Two crosswise members, one before and one behind the spine column, carry the legs of a seated figure. Design one that serves both places.

The datum is the column's axis at the member's height. The column is mild steel tube, 40 mm front to back and 80 mm wide, and the member joins its 80 mm face. On each side a leg's flange stands with its inner face 110 mm from the datum. It has a 6.6 mm hole 30 mm in front of the axis and another 30 mm behind, one for each member. The flange is 6.2 mm thick under the screw head.

A leg weighs about 6.3 kg, with its centre 320 mm forward. That makes 20 N m, which the two members take as a couple. With its share of the weight, each end sees up to about 360 N. Indoors; six a year.

The job is a short cantilever on each side of the column, and a length of square bar does it with two saw cuts. S235 welds to the mild steel column. A 20 mm section puts the bar's middle 30 mm from the column's axis, in line with the flange holes, while its flat side lies against the column for welding.

The bar is 220 mm long, so its ends meet both flanges directly. It overhangs the column by 70 mm. The bending stress there is 360 × 70 / (20³ / 6) = 19 MPa, so stiffness and a good seat for the flange matter more than strength.

Each end is tapped M6, 16 mm deep, on the bar's centreline. An M6 × 20 screw through 6.2 mm of flange uses 13.8 mm of that. Both ends are alike, so the bar fits either way round.

The part in CadQuery (millimetres):

```python
"""Hip bar. Its length runs along z, from left to right; the origin is the bar's own middle, 30 mm before or behind the column's axis."""

import cadquery as cq

HIP_BAR = 20
DISC_Y = 110

# The tapped hole in each end: M6, 16 deep
d = 6
pitch = 1
depth = 16
r = (d - pitch) / 2
drill_depth = depth + 3 * pitch

# A blind one ends in the drill's point
hole = (
    cq.Workplane("XZ")
    .polyline(
        [
            (0, DISC_Y),
            (d / 2, DISC_Y),
            (d / 2, DISC_Y - depth),
            (r, DISC_Y - depth),
            (r, DISC_Y - drill_depth),
            (0, DISC_Y - drill_depth - 0.6 * r),
        ]
    )
    .close()
    .revolve(360, (0, 0), (0, 1))
)

bar = (
    cq.Workplane("XY")
    .box(HIP_BAR, HIP_BAR, 2 * DISC_Y)
    .cut(hole)
    .cut(hole.mirror("XY"))
)

result = bar
```
